Warm air leaves a patrol robot through slots in its left side, right behind a wheel that throws up spray. Air must get out there without water getting in.

Datum: x forward from the drive axle, y left from the middle, z from the floor.

- The side's inner face is at y 238 ahead of x −227, and flares out to y 268 by x −293.
- The slots cover x −222 to −122, z 389 to 451.
- Above is the deck's underside, z 516. Below is a floor at z 356, with drain holes at x −300 and −384, y 254.
- A fan, 80 mm square and 25 mm deep, has M4 fixings 71.5 mm apart in a square. It is to be mounted on this piece from inside the robot.
- Equipment inside reaches y 200.
- All neighbours are welded aluminium.
- 100 a year.

I wall off a chamber behind the slots and put the fan at its far end. Water that comes through a slot hits a blank wall 14 mm behind it, runs down and leaves by the drains.

The wall is one strip of 2 mm 5052, 160 mm high, laser cut and folded into five panels, then welded to deck, floor and side. In front it runs at y 222, which leaves 22 mm to the equipment. It then steps out to y 238, where the side has flared and the chamber is 28 mm deep.

The fan's 76 mm hole is in this rear panel, centred at x −340, z 465. It begins 80 mm behind the last slot and 71 mm above the floor. As it lies in the same plane as the slots, no drop can fly straight into it. Four clinch nuts take the fan's M4 screws, as 2 mm of sheet is too thin to tap.

The model, in FreeCAD:

```python
"""Vent wall. Walls off a chamber behind the vent slots: spray meets its blind part and drains, and the fan blows out from its far end."""

import math
import FreeCAD as App
import Part
from FreeCAD import Vector

UP = Vector(0, 0, 1)
LEFT = Vector(0, 1, 0)
SIDES = (1, -1)
CLINCH = {3: (4.2, 6.3), 4: (5.4, 7.9), 5: (6.4, 8.7)}  # shank, body
SKIN = 2
DECK_Z = 518
NOSE_Y = 240
HIP_Y = 270
MUDGUARD_Z = 354
VENT_WALL = [(-116, NOSE_Y - SKIN), (-116, 222), (-240, 222), (-275, 238), (-395, 238), (-395, HIP_Y - SKIN)]  # x and y
FAN_X = -340
FAN_Z = 465
FAN_HOLES = 71.5


def corners_of(length, width):
    return [(a * length / 2, b * width / 2) for a in SIDES for b in SIDES]


def folded(line, low, high, thickness=SKIN):
    """Upright sheet whose outer face runs over the given line of x and y, with the sheet to the right of it.

    Each bend has an inner radius of one thickness.
    """
    points = [Vector(x, y, low) for x, y in line]
    along = [(b - a).normalize() for a, b in zip(points, points[1:])]
    inwards = [d.cross(UP) for d in along]
    outer, inner = [[points[0]]], [[points[0] + inwards[0] * thickness]]
    for k, corner in enumerate(points[1:-1]):
        before, after = inwards[k], inwards[k + 1]
        angle = math.atan2(along[k + 1].dot(before), before.dot(after))
        radius = 2 * thickness if angle > 0 else -thickness  # negative where the bend's centre is outside
        setback = radius * math.tan(angle / 2)
        centre = corner - along[k] * setback + before * radius
        normals = before, (before + after).normalize(), after
        outer.append([centre - n * radius for n in normals])
        inner.append([centre - n * (radius - thickness) for n in normals])
    outer.append([points[-1]])
    inner.append([points[-1] + inwards[-1] * thickness])

    stops = inner + [stop[::-1] for stop in reversed(outer)]
    edges = []
    for stop, following in zip(stops, stops[1:] + stops[:1]):
        if len(stop) == 3:
            edges.append(Part.Arc(*stop).toShape())
        edges.append(Part.LineSegment(stop[-1], following[0]).toShape())
    return Part.Face(Part.Wire(edges)).extrude(UP * (high - low))


FAN = Vector(FAN_X, VENT_WALL[3][1], FAN_Z)
FAN_FIXINGS = [FAN + Vector(x, 0, z) for x, z in corners_of(FAN_HOLES, FAN_HOLES)]


def pierced(diameter, places):
    return [Part.makeCylinder(diameter / 2, 2 * (SKIN + 1), place - LEFT * (SKIN + 1), LEFT) for place in places]


screen = folded(VENT_WALL, MUDGUARD_Z + SKIN, DECK_Z - SKIN)
for hole in pierced(76, [FAN]) + pierced(CLINCH[4][0], FAN_FIXINGS):
    screen = screen.cut(hole)

result = screen
Part.show(result)
```
